This keel fin joins a ballast weight to a small sailing boat's hull. Datum: the fin's leading edge at its top shoulder; x aft, z up, in mm.

- Span from shoulder to lower end: 862.
- Above the shoulder come 2 of sealant, a 3 thick shell with a slot 130 × 17.6, and a socket 112.5 × 15.4 inside. All are centred at x = 82. The socket's mouth is flared over its first 5.
- Metal spacers stop the fin at z = 98. M8 bolts come down through them at x = 40, 68, 96 and 120 and reach 18 into the fin.
- The ballast has a pocket 65 long, 38 deep and 12.1 wide, centred at x = 95. Two M8 bolts cross it at x = 81 and 109, 20 below the fin's end.
- A 40 disc anode sits on each side at x = 80, z = -742, with an M5 screw.
- Side load: 220 N at the lower end.
- Fresh or brackish water; low drag; ten a year.

Side load rules the top: 220 N × 872 mm = 192 N m where the socket begins to grip. A tenon 112 × 15 mm has 4,200 mm³ there, so it sees 46 MPa. 6061-T6 carries that easily and resists lake water under paint.

The blade tapers from 220 × 22.4 mm to 130 × 16.4 mm. Straight lines join the two sections, so a router can cut each side of a plate along them without a mould. The trailing edge is left 1.2 mm thick.

Radii of 5 mm lead into the tenon's ends, where a sharp corner would start a crack; the shell's slot clears them. The tenon's long sides, where the side load bends it hardest, step in from the blade by up to 3.7 mm. A sharp corner there would be the first place to crack, so a radius of 2 mm runs along each side; it ends within the 2 mm of sealant, so it clears the shell. Toward the tenon's ends the step is narrower than the radius, which there runs out in the blade's side. The tenon's top is chamfered 2 mm to find the socket. Four M8 threads, 20 mm deep, follow the uneven bolt spacing, so the fin can't go on backwards.

Below, a toe 54 × 36 × 12 mm enters the ballast's pocket and has 8.4 mm holes. Flat, bare seats give the anodes metal contact.

The model, in CadQuery:

```python
"""Fin."""

import cadquery as cq

DECK = 1205  # deck over the underside of the bulb
DEPTH = 255  # deck over the flat of the bottom
WALL = 3
BULB_D = 90
BULB_FLAT = 41
KEEL_BED = 2  # sealant between the fin's shoulder and the shell, which is not clamped
FIN_SPAN = DECK - DEPTH - KEEL_BED - BULB_D / 2 - BULB_FLAT
FIN_ROOT, FIN_TIP, FIN_TAIL = (0, 220, 22), (50, 180, 16), 0.6  # leading edge, trailing edge, thickness before FIN_TAIL, half of the blunt trailing edge, widens the section by 0.4 where it is thickest and by 1.2 at the trailing edge
SOCKET_H = 105
SOCKET_ROOF = 12
TENON_X, TENON_L, TENON_T, TENON_R, TENON_CHAMFER = 82, 112, 15, 5, 2
TENON_SIDE_R = 2  # along the tenon's long sides; no higher than the sealant, so that it clears the shell
TENON_H = KEEL_BED + WALL + SOCKET_H - SOCKET_ROOF
TOE_X, TOE_L, TOE_T, TOE_H = 95, 54, 12, 36
KEEL_BOLT_PITCH = 28
KEEL_THREAD_L = 20
TOE_BOLT_Z = 20
TOE_HOLE = 8.4
KEEL_BOLT_X = [TENON_X + x for x in (-42, -14, 14, 38)]  # uneven, so that the keel bolts on one way round only
TOE_BOLT_X = [TOE_X + KEEL_BOLT_PITCH * k for k in (-0.5, 0.5)]
ANODE_AT = (80, 120 - FIN_SPAN)
ANODE_D = 40
ANODE_T = 7
ANODE_SEAT_Y = 7.5


def foil_point(u, z, lead, trail, thickness, tail):
    """A point on one side of a NACA four-digit section; u runs from the nose (0) to the tail (1)."""
    s = u * u
    return cq.Vector(
        lead + (trail - lead) * s,
        5 * thickness * (0.2969 * u - 0.126 * s - 0.3516 * s**2 + 0.2843 * s**3 - 0.1036 * s**4) + tail * s,
        z,
    )


def foil_side(z, *section):
    """The starboard side of that section at height z."""
    shares = [k / 16 for k in range(17)]
    at = lambda u: foil_point(u, z, *section)
    tangents = [cq.Vector(0, at(0.001).y * 1000, 0), (at(1) - at(0.999)) * 1000]
    return cq.Edge.makeSpline([at(u) for u in shares], tangents=tangents, parameters=shares, scale=False)


def whole_foil(z, lead, trail, thickness, tail):
    side = foil_side(z, lead, trail, thickness, tail)
    back = cq.Edge.makeLine(cq.Vector(trail, tail, z), cq.Vector(trail, -tail, z))
    return cq.Wire.assembleEdges([side, back, side.mirror("XZ")])


def tenon_outline(plane, x, length, height):
    """A tenon that stands on y = 0, with a radius into each shoulder."""
    left, right = x - length / 2, x + length / 2
    mid = TENON_R * (1 - 0.5**0.5)
    return (
        cq.Workplane(plane)
        .moveTo(left - TENON_R, 0)
        .threePointArc((left - mid, mid), (left, TENON_R))
        .lineTo(left, height - TENON_CHAMFER)
        .lineTo(left + TENON_CHAMFER, height)
        .lineTo(right - TENON_CHAMFER, height)
        .lineTo(right, height - TENON_CHAMFER)
        .lineTo(right, TENON_R)
        .threePointArc((right + mid, mid), (right + TENON_R, 0))
        .close()
    )


top = [a + (a - b) * TENON_H / FIN_SPAN for a, b in zip(FIN_ROOT, FIN_TIP)]  # the blade's lines, carried up to the tenon's top
fin = cq.Workplane(
    obj=cq.Solid.makeLoft([whole_foil(TENON_H, *top, FIN_TAIL), whole_foil(-FIN_SPAN, *FIN_TIP, FIN_TAIL)])
)

# cut back to the tenon, its ends and then its sides, with a radius into the shoulder
block = FIN_ROOT[1]
ends = (
    cq.Workplane("XY")
    .pushPoints([(TENON_X + side * (TENON_L + block) / 2, 0) for side in (-1, 1)])
    .box(block, 3 * block, block, centered=(True, True, False))
    .edges("|Y")
    .fillet(TENON_R)
)
sides = (
    cq.Workplane("XY")
    .pushPoints([(0, side * (TENON_T + block) / 2) for side in (-1, 1)])
    .box(3 * block, block, block, centered=(True, True, False))
    .edges("|X")
    .fillet(TENON_SIDE_R)
)
fin = fin.cut(ends).cut(sides)
fin = fin.faces(">Z").edges().chamfer(TENON_CHAMFER)  # lead-in round the tenon's top

toe = (
    tenon_outline(cq.Plane((0, 0, -FIN_SPAN), (1, 0, 0), (0, 1, 0)), TOE_X, TOE_L, TOE_H)
    .pushPoints([(x, TOE_BOLT_Z) for x in TOE_BOLT_X])
    .circle(TOE_HOLE / 2)
    .extrude(TOE_T / 2, both=True)
)
fin = fin.union(toe)

# M8
keel_bolts = cq.Workplane("XY", origin=(0, 0, TENON_H)).pushPoints([(x, 0) for x in KEEL_BOLT_X])
fin = fin.cut(keel_bolts.circle(4).extrude(-KEEL_THREAD_L))
fin = fin.cut(keel_bolts.circle(6.8 / 2).extrude(-(KEEL_THREAD_L + 5)))

# bare spot faces, and M5 through
for side in (-1, 1):
    seat = cq.Workplane(cq.Plane((ANODE_AT[0], side * ANODE_SEAT_Y, ANODE_AT[1]), (1, 0, 0), (0, side, 0)))
    fin = fin.cut(seat.circle(ANODE_D / 2 + 0.5).extrude(ANODE_T))
    fin = fin.cut(seat.circle(2.5).extrude(-(ANODE_SEAT_Y + 1)))

result = fin
```
